A plain 70 mm shaft, h6 to h9 and without keyway or thread, has to turn with this ring and carry up to 68 kN through it into eight 25.4 mm balls on a 110 mm pitch circle. The shaft may have a shoulder with an R2 fillet.

Taking the ball plane as datum, seal lips with a free bore of 93 mm rub at 19 mm on both sides. Dirt discs with a 93.9 mm bore are pressed on from each end, and their collars finish at 26 mm. The cage is 97 mm across inside. At the front the housing is notched back to 25.5 mm at the top, so that a straight tool can reach the ring from above; other machine parts keep 52 mm away. It is greased, and 10,000 are wanted yearly.

The raceway must be hard, but the shaft fixing needs threads, which are safer in soft steel. So the ring is bearing steel, turned from a forging, tapped, and then induction hardened only round the raceway before grinding.

Two M12x1.5 set screws, 120 degrees apart, press the shaft against the far side of the bore. Their axes are 33 mm from the ball plane: the countersunk mouths start at 26.25 mm, just past the disc's collar, and the tool clears the notch. The ring runs on to 45 mm, leaving 12 mm beyond the screw axes. The countersinks keep thread edges away from the lip and collar as they slide over.

The outside is 94 mm, which gives the lip 0.5 mm and the collar 0.05 mm of grip a side. The groove radius is 13.2 mm, with 7.3 mm of steel left under it. Bore edges are chamfered 2.1 mm to clear the fillet.

The part in CadQuery (millimetres):

```python
"""Inner ring."""

import math

import cadquery as cq

BORE, BORE_EDGE = 70, 2.1  # for a shaft h6 to h9, with a fillet of up to R2 at its shoulder
LONG_END, SHORT_END = 45, 33  # inner ring, from the plane of the balls
BALL_D = 25.4
PITCH_R = 55
RACE_R = 13.2
PLAY = 0.04
INNER_R, CHAMFER = 47, 1
SCREW_D = 12
SCREW_Z = 33
SCREW_ANGLES = (90, -30)
SCREW_MOUTH = 13.5  # countersunk, as the front lip and flinger pass over the holes
INNER_RACE = PITCH_R - BALL_D / 2 - PLAY / 4 + RACE_R  # distance from the ring's axis to the centre of the groove's section


def radial(angle, radius, z):
    """A place on a ring, with its z pointing away from the ring's axis."""
    x, y = math.cos(math.radians(angle)), math.sin(math.radians(angle))
    return cq.Plane(origin=(radius * x, radius * y, z), xDir=(0, 0, -1), normal=(x, y, 0))


groove = (
    cq.Workplane("XZ")
    .moveTo(INNER_RACE, 0)
    .circle(RACE_R)
    .revolve(360, (0, 0, 0), (0, 1, 0))
)

ring = (
    cq.Workplane("XY", origin=(0, 0, -SHORT_END))
    .circle(INNER_R)
    .circle(BORE / 2)
    .extrude(SHORT_END + LONG_END)
    .faces("<Z or >Z")
    .edges(cq.selectors.RadiusNthSelector(0))
    .chamfer(BORE_EDGE)
    .faces("<Z or >Z")
    .edges(cq.selectors.RadiusNthSelector(-1))
    .chamfer(CHAMFER)
    .cut(groove)
)

for angle in SCREW_ANGLES:
    ring = ring.copyWorkplane(cq.Workplane(radial(angle, INNER_R, SCREW_Z))).cskHole(
        SCREW_D, SCREW_MOUTH, 90, depth=INNER_R
    )

result = ring
```
